A transformer's laminated core must be earthed at exactly one point, to the steel clamp beside its top yoke. Take the clamp's top flange as height 0 and the core's mid-depth as y = 0. The yoke's upper edge is 13 below the flange. Two bared sheets can be parted there at y = 57, and the clamp then squeezes them together again. The flange has an M8 bolt at y = 107. The clamp's height is set at assembly and may come out 3 mm higher or lower. Parting the sheets by much would spoil the stack. Only stray and fault current flows, beside coils that run hot. One goes in each of 300 transformers a year.

The connection has to slip between laminations without spreading them, so it is thin: 0.5 mm copper, 30 wide, which still gives 15 mm². Copper this thin also bends to suit a clamp that sits a little high or low.

It is an L. One leg goes down 53 mm from the flange: 13 to reach the yoke and 40 between the sheets. If the clamp ends up 3 mm high, 37 is still gripped. The other leg lies on the flange and runs from y = 57 to 119, with a 9 mm hole at 107 for the bolt.

The blank is laser-cut, so it needs no tool. Tumbling removes burrs that could bridge neighbouring sheets, and tin keeps the contact faces from oxidising in the heat.

The part in CadQuery (millimetres):

```python
"""Core earth strip. The core's one earth: tucked between two bared sheets of the top yoke, where a through bolt squeezes them, and bolted to the clamp's flange (z = 0)."""

import cadquery as cq

CLEAR = {4: 4.5, 6: 6.6, 8: 9, 10: 11, 12: 13.5}
STACK = 138
BOOK_T = 6
CLAMP_PROUD = 13
FLANGE_HOLE_Y = 107  # the M8 bolt in the clamp's top flange
EARTH_STRIP_W, EARTH_STRIP_T, EARTH_STRIP_TUCK, EARTH_STRIP_END = 30, 0.5, 40, 12
EARTH_STRIP_Y = STACK / 2 - 2 * BOOK_T

t = EARTH_STRIP_T
end = FLANGE_HOLE_Y + EARTH_STRIP_END
bottom = -CLAMP_PROUD - EARTH_STRIP_TUCK

# the bend's inside radius is t
strip = (
    cq.Workplane("YZ")
    .moveTo(end, t)
    .lineTo(EARTH_STRIP_Y + 2 * t, t)
    .tangentArcPoint((EARTH_STRIP_Y, -t), relative=False)
    .lineTo(EARTH_STRIP_Y, bottom)
    .lineTo(EARTH_STRIP_Y + t, bottom)
    .lineTo(EARTH_STRIP_Y + t, -t)
    .tangentArcPoint((EARTH_STRIP_Y + 2 * t, 0), relative=False)
    .lineTo(end, 0)
    .close()
    .extrude(EARTH_STRIP_W / 2, both=True)
)

result = (
    strip.copyWorkplane(cq.Workplane("XY", origin=(0, 0, t)))
    .pushPoints([(0, FLANGE_HOLE_Y)])
    .hole(CLEAR[8])
)
```
